The turning outer half of a mower's geared wheel hub. It carries the wheel and is driven by the ring gear. Datum: its open inner edge; z outward along the axle.

- Outer bearing: 12 x 28 x 8, from z 61 to 69, its outer ring turning with this part.
- Ring gear: 61.94 mm across, from z 46 to 55. Three ears with M3 screws on a radius of 34.2 seat at z 55.
- Planets reach 75.2 mm across from z 38 to 44.
- A cover closes the edge with a 79.7 mm pilot and an O-ring, and six M3 screws on a radius of 45.5.
- Wheel: seats at z 67 with six M4 screws on a 70 mm circle. Its bore is 85.6 mm at z 12 and 84.6 at z 65. A hollow 46 mm across and 6 deep lies ahead of the seat.
- Loads: 12 N m peak, 206 N radially.
- Hose-proof, grease inside. 240,000 a year.

Bearing, ring gear and cover must share one axis, or the gears bind. I die cast the cup in A380 and bore all three seats in one chucking, so their common axis doesn't depend on the casting.

Between the planets' 75.2 mm and the wheel's bore there is room for a wall of 2.5 to 3 mm. Boring the cover's seat thins it to 2.1 mm over the first 6 mm from the open edge. Six bosses inside the end wall take the wheel's M4 screws. They end 4 mm short of the planets, and their inner faces are turned to 62 mm, so they also centre the ring gear. Three posts between them carry its ears. The posts' ends stay as cast: an error of 0.1 mm on one leans the ring gear's 9 mm teeth by 0.1 / 51 x 9 = 0.02 mm, which its backlash of 0.14 mm takes up.

The wheel's threads are blind, and the cover's screws sit in six ears outside the O-ring, so no screw opens a path for water. The end is closed over the bearing, whose seat of 27.98 mm grips the turning outer ring. At peak torque each wheel screw sees 12 / 0.035 / 6 = 57 N. Paint protects the outside.

CAD program (FreeCAD, mm):

```python
"""Hub shell. z counts from the axle's end, so the open inner edge, the brief's datum, lies at z 14."""

import math

import FreeCAD as App
import Part
from FreeCAD import Vector

EAR_R = 45.5
WHEEL_PCR = 35
RING_Z = (60, 69)
MOUTH_Z = 14
END_Z = 81
HUB_BEARINGS = (10, 75)
HUB_SEAT = 27.98

ORIGIN = Vector(0, 0, 0)
Z_AXIS = Vector(0, 0, 1)


def rect(w, h, r=0, at=(0, 0)):
    return [(at[0] + u * w / 2, at[1] + v * h / 2, r) for u, v in ((1, -1), (1, 1), (-1, 1), (-1, -1))]


def polar(r, count, start=0):
    return [(r * math.cos(a), r * math.sin(a)) for k in range(count) for a in [math.radians(start + 360 * k / count)]]


def slope(degrees):
    return math.tan(math.radians(degrees))


def outline(corners, inset=0):
    """A closed wire through corners (x, y, radius), moved in by inset."""
    points = [Vector(c[0], c[1], 0) for c in corners]
    if sum(a.cross(b).z for a, b in zip(points, points[1:] + points[:1])) < 0:
        return outline(corners[::-1], inset)
    bends = []
    for k, (point, corner) in enumerate(zip(points, corners)):
        come = (point - points[k - 1]).normalize()
        go = (points[(k + 1) % len(points)] - point).normalize()
        turn = math.atan2(come.cross(go).z, come.dot(go))
        inward = Z_AXIS.cross(come + go).normalize()
        tip = point + inward * (inset / math.cos(turn / 2))
        r = math.copysign(max(corner[2] - math.copysign(1, turn) * inset, 0.4), turn) if corner[2:] and corner[2] else 0
        if r:
            reach = r * math.tan(turn / 2)
            bends.append((tip - come * reach, tip + inward * (r * (1 / math.cos(turn / 2) - 1)), tip + go * reach))
        else:
            bends.append((tip,))
    edges = []
    for last, bend in zip(bends[-1:] + bends, bends):
        edges.append(Part.LineSegment(last[-1], bend[0]).toShape())
        if len(bend) == 3:
            edges.append(Part.Arc(*bend).toShape())
    return Part.Wire(edges)


def profile(corners):
    """A half section (r, z, radius) to revolve about z."""
    return Part.Face(outline(corners).rotated(ORIGIN, Vector(1, 0, 0), 90))


def prism(corners, z0, z1, taper, inset=0):
    """An extrusion that has its size at z0 and narrows toward z1 by taper, or widens if that is negative."""
    start = outline(corners, inset).translated(Vector(0, 0, z0))
    end = outline(corners, inset + abs(z1 - z0) * slope(taper)).translated(Vector(0, 0, z1))
    return Part.makeLoft([start, end], True, True)


def around(shape, r, count, start=0):
    """Copies of shape set out at radius r and turned about z."""
    moved = shape.translated(Vector(r, 0, 0))
    return [moved.rotated(ORIGIN, Z_AXIS, start + 360 * k / count) for k in range(count)]


def pin(d, z0, z1, at=(0, 0)):
    """A boss or a hole, d across."""
    return Part.makeCylinder(d / 2, abs(z1 - z0), Vector(at[0], at[1], z0), Vector(0, 0, z1 - z0))


def drilled(d, z0, z1, at=(0, 0), tap=None):
    """A blind hole with the drill's point; tap: the thread's diameter and depth."""
    way = math.copysign(1, z1 - z0)
    mouth = [(tap[0] / 2, z0), (tap[0] / 2, z0 + way * tap[1]), (d / 2, z0 + way * tap[1])] if tap else [(d / 2, z0)]
    hole = profile([(0, z0), *mouth, (d / 2, z1), (0, z1 + way * 0.3 * d)]).revolve(ORIGIN, Z_AXIS, 360)
    return hole.translated(Vector(at[0], at[1], 0))


def hub_shell_casting():
    seat = HUB_BEARINGS[1]
    shell = profile([(39.6, MOUTH_Z), (42.1, MOUTH_Z), (41.3, END_Z, 2), (17.5, END_Z, 1), (17, 86.5, 1.5), (0, 86.5), (0, 84), (11.5, 84), (11.6, seat + 7.6), (13.3, seat + 7.6), (13.7, seat), (16.8, seat), (17, 77.5), (38.3, 77.5, 1.5)]).revolve(ORIGIN, Z_AXIS, 360)
    ear = prism(rect(10, 8, 3), MOUTH_Z, MOUTH_Z + 6, 2)
    wheel_boss = prism([(-4.4, -3.8, 3), (4.6, -3.8), (4.6, 3.8), (-4.4, 3.8, 3)], 78, 62, 2, -0.5)
    ring_boss = prism([(-4.4, -3.2, 2.5), (4.6, -3.2), (4.6, 3.2), (-4.4, 3.2, 2.5)], 78, RING_Z[1], 2, -0.3)
    shell = shell.fuse(around(ear, EAR_R - 1, 6, 30)).removeSplitter()
    shell = shell.fuse(around(wheel_boss, WHEEL_PCR, 6)).removeSplitter()
    return shell.fuse(around(ring_boss, WHEEL_PCR, 3, 30)).removeSplitter()


seat = HUB_BEARINGS[1]
shell = hub_shell_casting()
shell = shell.cut(profile([(0, MOUTH_Z), (40.3, MOUTH_Z), (39.9, MOUTH_Z + 1), (39.9, MOUTH_Z + 6), (31, MOUTH_Z + 6), (31, RING_Z[1]), (14.4, RING_Z[1]), (14.4, seat), (HUB_SEAT / 2, seat + 0.4), (HUB_SEAT / 2, seat + 8), (0, seat + 8)]).revolve(ORIGIN, Z_AXIS, 360))
shell = shell.cut([pin(3, MOUTH_Z, MOUTH_Z + 6, at) for at in polar(EAR_R, 6, 30)])
shell = shell.cut([drilled(3.3, END_Z, END_Z - 12, at, tap=(4, 9)) for at in polar(WHEEL_PCR, 6)])
shell = shell.cut([drilled(2.5, RING_Z[1], RING_Z[1] + 9, at, tap=(3, 7.5)) for at in polar(WHEEL_PCR - 0.8, 3, 30)])

result = shell.removeSplitter()
Part.show(result)
```
